The sensor tower of our driverless truck has a head that is open at the rear, and the operator looks straight at it. Close it with a smooth cover. x is forward from the steering axis, z from the floor.

The head's side sheets have inner faces 792 mm apart and end at x = 225, between z = 1,630 and 1,890. The cover tucks in between them. One M6 screw per side comes in through the sheet at x = 245, z = 1,716, into a press-in insert with a 9 mm shank and a flange 2.8 mm thick. The roof's skirt ends at z = 1,890 above. Below, a tray lip rises to about x = 246, z = 1,615.

Don't reach further back than x = 0. Only cables lie inside the cover; the head's radio, sounder, screen and button contacts stand forward of about x = 300. The only loads are knocks. 60 a year, and it should come off easily.

This is a wide, curved shape, about 240 mm deep over an opening 274 mm high. ABS sheet formed over one simple tool gives it at 60 a year, with the colour in the material and no welding or paint.

The shell is drawn off its tool along x, so the sides and top all open toward the rim, by about 3°. The wall is nominally 3 mm. The skin has about 2.4 times the area of its opening, so it takes 6 mm sheet to average about 2.5 mm; 3 mm sheet would average only about 1.3 mm. Sheet thins most in deep corners, to about 1 mm, so the large corners at the two ends have a 90 mm radius and the lower edge has 30 mm. The rear is gently curved across the truck and leans forward toward the top; the curve stiffens the thin skin.

The rim is trimmed at x = 262 and sits 37 mm inside the side sheets, which hide the cut edge. Near the screws the shell stands about 3 mm inside each sheet, room for the insert's flange. Four 9 mm holes take the inserts, so four screws release the cover.

A second M6 screw and insert per side, at x = 245, z = 1,830, keep the cover from tipping. The lower two screws lie on one line, the weight hangs about 105 mm behind it, and nothing else stops the top from swinging out. With those two alone, only the inserts' press fit in the thin skin would resist, against 1.4 N m from the weight and 22 N m from a 100 N knock down on the rear edge. With the screws 114 mm apart, both together put about 100 N on each insert. Even in a skin of 1 mm that presses on the hole's edge with only about 12 N/mm², and ABS yields at about 40.

The upper screws need a 7 mm hole in each side sheet at x = 245, z = 1,830, which I ask of the sheets' designer.

CAD program (FreeCAD, mm):

```python
"""Head shell."""

import FreeCAD as App
import Part
from FreeCAD import Vector

UP = Vector(0, 0, 1)
FAR = Vector(0, 1, 0)
FORMED_WALL = 3  # drawn even; forming thins the deepest corners to about 1
SHELL_RIM, SHELL_SWEEP_X, SHELL_SCREWS = 262, 1750, [(245, 1716), (245, 1830)]  # on each side; the upper one keeps the cover from tipping


def figure(points):
    """A polygon."""
    return Part.Face(Part.makePolygon(points + points[:1]))


def mitre(a, b, c, by):
    """Corner b moved to the left of the run a, b, c."""
    u = (Vector(*b) - Vector(*a)).normalize()
    v = (Vector(*c) - Vector(*b)).normalize()
    k = by / (1 + u.dot(v))
    return b[0] - (u.y + v.y) * k, b[1] + (u.x + v.x) * k


def inset(points, by):
    """An anticlockwise outline, one wall further in."""
    return [mitre(a, b, c, by) for a, b, c in zip(points[-1:] + points[:-1], points, points[1:] + points[:1])]


def shell_body(wall):
    """The head shell's skin, or its inside one wall further in; it is drawn off its tool along x."""
    sweep_centre = Vector(SHELL_SWEEP_X, 0, 0)
    front = inset([(-72, 1540), (500, 1540), (500, 1950), (104, 1950)], wall)
    profile = figure([Vector(x, 0, z) for x, z in front])
    profile.rotate(sweep_centre, UP, -25)
    body = profile.revolve(sweep_centre, UP, 50)

    elevation = inset([(-60, 1782), (330, 1580), (330, 1893), (-60, 1872)], wall)
    body = body.common(figure([Vector(x, -450, z) for x, z in elevation]).extrude(FAR * 900))

    plan = inset([(-100, -374), (360, -399), (360, 399), (-100, 374)], wall)
    body = body.common(figure([Vector(x, y, 0) for x, y in plan]).extrude(UP * 2000)).Solids[0]

    cone = [f for f in body.Faces if isinstance(f.Surface, Part.Cone)][0]
    body = body.makeFillet(90 - wall, [e for e in cone.Edges if abs(e.CenterOfMass.y) > 300])
    bottom = min(body.Faces, key=lambda f: f.CenterOfMass.z)
    body = body.makeFillet(30 - wall, [e for e in bottom.Edges if e.CenterOfMass.x < 310])
    top = max(body.Faces, key=lambda f: f.CenterOfMass.z)
    return body.makeFillet(12 - wall, [e for e in top.Edges if e.CenterOfMass.x < 310])


shell = shell_body(0).cut(Part.makeBox(200, 1000, 1000, Vector(SHELL_RIM, -500, 1300)))
shell = shell.cut(shell_body(FORMED_WALL))
for x, z in SHELL_SCREWS:
    shell = shell.cut(Part.makeCylinder(9 / 2, 1000, Vector(x, -500, z), FAR))

result = shell
Part.show(result)
```
